Each arm of an assembly robot is bolted by its round foot to a column. This part closes the foot from below and carries the arm's power and signal socket.

- Datum: the foot's mounting face and axis.
- The foot has a recess 112 mm across and 3.3 mm deep. Its floor is a ring seat, open inside 96 mm.
- Four M3 threads lie in that seat on a radius of 51.5 mm, the first at 22.5°, then every 90°.
- Nothing may stand proud of the mounting face except the socket, which has 64 mm of free width in the column.
- The socket sits on the axis. It has an M20 body, a 27 mm collar outside and a nut 24 mm across flats inside.
- Load: a 90 g plug with its cable, pushed home by hand with about 50 N.
- Dry indoor air. 80 a year.

The foot's recess settles most of this part: a flat disc that must stay below the mounting face. I cut it by laser from 3 mm 5052 aluminium sheet, which leaves 0.3 mm to the face in the 3.3 mm recess. The outside is 111.4 mm, so it drops into the 112 mm recess with 0.3 mm all round.

The socket passes a 20.2 mm hole in the middle, and its collar and nut clamp the sheet.

Four countersunk holes match the M3 threads. The heads need about 1.7 mm of depth, so 1.3 mm of straight hole remains under them, and they end flush. A cap screw's head would stand 2.7 mm out of the mounting face and lift the arm off its pad.

The plug's push of 50 N goes straight through the sheet to the ring seat. It needs no ribs or bends.

The part in CadQuery (millimetres):

```python
"""Base plate. It closes the arm and carries its socket. z = 0 is its outer face, 0.3 mm inside the foot's mounting face; +z points into the foot."""

import cadquery as cq

BASE_PLATE_R = 56
BASE_PLATE_T = 3
BASE_PLATE_SCREW_R = 51.5
BASE_SOCKET = dict(d=20, pitch=1.5, thread=10, depth=16, collar=27, nose=23, proud=18, nut=24)  # M23 hybrid
THREADS = {2.5: (0.45, 2.7, 4.5), 3: (0.5, 3.4, 5.5), 4: (0.7, 4.5, 7), 5: (0.8, 5.5, 8.5), 6: (1, 6.6, 10), 8: (1.25, 9, 13), 10: (1.5, 11, 16), 12: (1.75, 13.5, 18)}


def countersinks(places, m):
    """For ISO 10642 heads."""
    return places.cskHole(THREADS[m][1], 2 * 1.12 * m, 90)


plate = (
    cq.Workplane("XY")
    .circle(BASE_PLATE_R - 0.3)
    .circle((BASE_SOCKET["d"] + 0.2) / 2)
    .extrude(BASE_PLATE_T)
)

# The outer face looks along -z, so angles on it run clockwise about +z.
base_plate_screws = (
    plate.faces("<Z")
    .workplane(origin=(0, 0, 0))
    .polarArray(BASE_PLATE_SCREW_R, -22.5, 360, 4)
)
plate = countersinks(base_plate_screws, 3)

result = plate
```
